Each plastic side of a bench assembler needs a stiffener inside its foot. We need two a year. The side is HDPE, 12.7 mm thick and 225 mm long. Along its whole inner face runs a groove 25.6 high and 3.2 deep.

Measured from the side's rear end, at the groove's mid-height, the side has holes for M5 bolts at 27.8, 73.8, 119.8 and 165.8, and for a 5 mm dowel at 213. The dowel must sit tight in your part.

The deck's edge rests on your part, 12.7 above the groove's middle. A steel post, 6.35 × 31.75, stands on it from 11.9 to 43.7, with its inner face 6.35 inside the side's inner face. The post brings about 20 N of weight, and up to 20 N upward when the machine presses. It is bolted to the side, which takes the upward pull. Stay within 10 mm of the side's inner face. Dry indoor use.

The loads are small but permanent, and HDPE creeps, so I want steel here. The post needs a ledge 6.35 wide beyond the side's face, and the groove takes 3.18. Together that is 9.53, a stock flat-bar thickness. A 25.4 height is stock too, and slides into the 25.6 groove with 0.2 to spare.

Upright, 9.53 × 25.4 in steel has an E·I of about 2.7 kN m², so the bar and not the plastic keeps the foot straight.

I saw it from ground flat bar and mill it to 225, the side's full length. Ground stock gives a flat top for deck and post without machining the long faces. Four 5.5 holes clear the M5 bolts. The dowel hole is reamed to 4.98, so the 5 mm pin presses in and fixes the bar lengthwise while the bolts only clamp. Thin zinc plating keeps off rust. The bar is symmetrical about its mid-height, so one drawing serves both sides.

CAD program (build123d, mm):

```python
"""Base bar. x (thickness) and z (up) start from its middle; y runs toward the rear end, which is at y = 50, so a distance from the rear end is 50 - y."""

from build123d import *

CLEAR = {2: 2.2, 2.5: 2.9, 3: 3.4, 4: 4.5, 5: 5.5}
PANEL, PLATE = 12.7, 6.35  # HDPE sheet; metal plate
FRONT, REAR = -175, 50
DECK_TOP = 63.5
DECK_UNDER = DECK_TOP - PANEL
BASE_BAR_T, BASE_BAR_H = 9.53, 25.4
BASE_BAR_Z = DECK_UNDER - BASE_BAR_H / 2
UPRIGHT_BAR_W = 31.75
UPRIGHT_Y = PLATE + UPRIGHT_BAR_W / 2
BASE_BOLTS = [(UPRIGHT_Y - 46 * i, BASE_BAR_Z) for i in range(4)]
DOWEL_D = 5
DOWELS = [(-163, BASE_BAR_Z), (UPRIGHT_Y, 57)]
DOWEL_SEAT = DOWEL_D - 0.02
RIGHT = (1, 0, 0)
AFT = (0, 1, 0)
STANDING = (Align.CENTER, Align.CENTER, Align.MIN)


def facing(point, way):
    """A place whose z points along way."""
    return Plane(point, AFT if way[0] else RIGHT, way).location


def block(x, y, z, mode=Mode.ADD):
    with Locations((x[0], y[0], z[0])):
        Box(x[1] - x[0], y[1] - y[0], z[1] - z[0], align=Align.MIN, mode=mode)


def rods(points, way, d, length, mode=Mode.ADD):
    with Locations(*[facing(p, way) for p in points]):
        Cylinder(d / 2, length, align=STANDING, mode=mode)


def holes(points, way, d, depth):
    rods(points, way, d, depth, Mode.SUBTRACT)


def about(width, middle=0):
    return middle - width / 2, middle + width / 2


with BuildPart() as bar:
    block(about(BASE_BAR_T), (FRONT, REAR), about(BASE_BAR_H))
    holes([(-BASE_BAR_T / 2, y, 0) for y, _ in BASE_BOLTS], RIGHT, CLEAR[5], BASE_BAR_T)
    holes([(-BASE_BAR_T / 2, DOWELS[0][0], 0)], RIGHT, DOWEL_SEAT, BASE_BAR_T)

result = bar.part
```
